Shaft for a drone's propeller motor, which hangs with its propeller below. Heights count upward from the face where the propeller seats on the aluminium rotor.

- Propeller: bore 14.1 mm, from 0 to -4.5. Its clamp ring: bore 14.2, from -4.5 to -7.5. Both must be centred; their screws go into the rotor and carry the torque.
- Rotor: counterbore 14.2 from 0 to 4, then a 10 mm bore up to 13. The shaft must stay fixed in it.
- Two 10 × 22 × 6 bearings, at 13 to 19 and 56.05 to 62.05, with a spacer between their inner rings. The inner rings must slide on by hand.
- Above them a collar, drilled for an M4 screw on the axis, clamps the inner rings from 62.05 up.

Speed reaches 4,100 rpm. Thrust, 124 N, pushes the rotor up against the lower bearing. Rain reaches the lower end. Keep it light. 600 a year.

Everything this part touches is round and on one axis, so it is turned complete from 303 stainless bar, which cuts freely and stands the rain.

A 14 mm head fills the rotor's counterbore and reaches down to -7.5, so one diameter centres both propeller and clamp ring. Above it the shaft is 10.03 mm for the press fit in the rotor. Just under the lower bearing it eases to 9.99, on which the inner rings slide; nothing is pressed through the balls.

The top ends at 61.75, 0.3 mm below the collar. The collar therefore bears on the bearing ring and not on the shaft, and its M4 screw can clamp the stack. The thread is 9 mm deep.

The torque goes past the shaft through the propeller's screws, so the shaft mainly resists bending. A 7 mm bore, 55 mm deep from the head, takes out half the metal of the 10 mm section but leaves 76% of its stiffness (1 - 0.7⁴).

CAD program (FreeCAD, mm):

```python
"""Motor shaft. z = 0 lies 2 mm above the face where the propeller seats, so heights here are 2 less than the brief's."""

import FreeCAD as App
import Part
from FreeCAD import Vector

BEARING_BORE = 10
BEARING_W = 6
BEARING_Z = (11, 54)
SHAFT_HEAD = 14
SHAFT_SUNK = 2
SHAFT_PILOT = 9.5
SHAFT_THREAD = 9
SHAFT_BORE, SHAFT_BORE_L = 7, 55  # the shaft is hollow from its head
PRESS = 0.03
JOURNAL_PLAY = 0.01
END_PLAY = 0.05


def turned(profile):
    """Revolves (radius, place along the axis) points."""
    points = [Vector(r, 0, z) for r, z in profile]
    face = Part.Face(Part.makePolygon(points + points[:1]))
    return face.revolve(Vector(0, 0, 0), Vector(0, 0, 1), 360)


def rod(start, way, d, length):
    return Part.makeCylinder(d / 2, length, start, way)


UP = Vector(0, 0, 1)
DOWN = Vector(0, 0, -1)
COLLAR_Z = BEARING_Z[1] + BEARING_W + END_PLAY
SHAFT_TOP = COLLAR_Z - 0.3


def shaft_profile():
    head, seat, journal = SHAFT_HEAD / 2, (BEARING_BORE + PRESS) / 2, (BEARING_BORE - JOURNAL_PLAY) / 2
    return [
        (0, -SHAFT_PILOT),
        (head - 0.6, -SHAFT_PILOT),
        (head, 0.6 - SHAFT_PILOT),
        (head, SHAFT_SUNK),
        (seat, SHAFT_SUNK),
        (seat, BEARING_Z[0] - 1),
        (journal, BEARING_Z[0]),
        (journal, SHAFT_TOP - 0.5),
        (journal - 0.3, SHAFT_TOP),
        (0, SHAFT_TOP),
    ]


shaft = turned(shaft_profile())
shaft = shaft.cut(rod(Vector(0, 0, SHAFT_TOP), DOWN, 4, SHAFT_THREAD))
shaft = shaft.cut(rod(Vector(0, 0, -SHAFT_PILOT), UP, SHAFT_BORE, SHAFT_BORE_L))

result = shaft
Part.show(result)
```
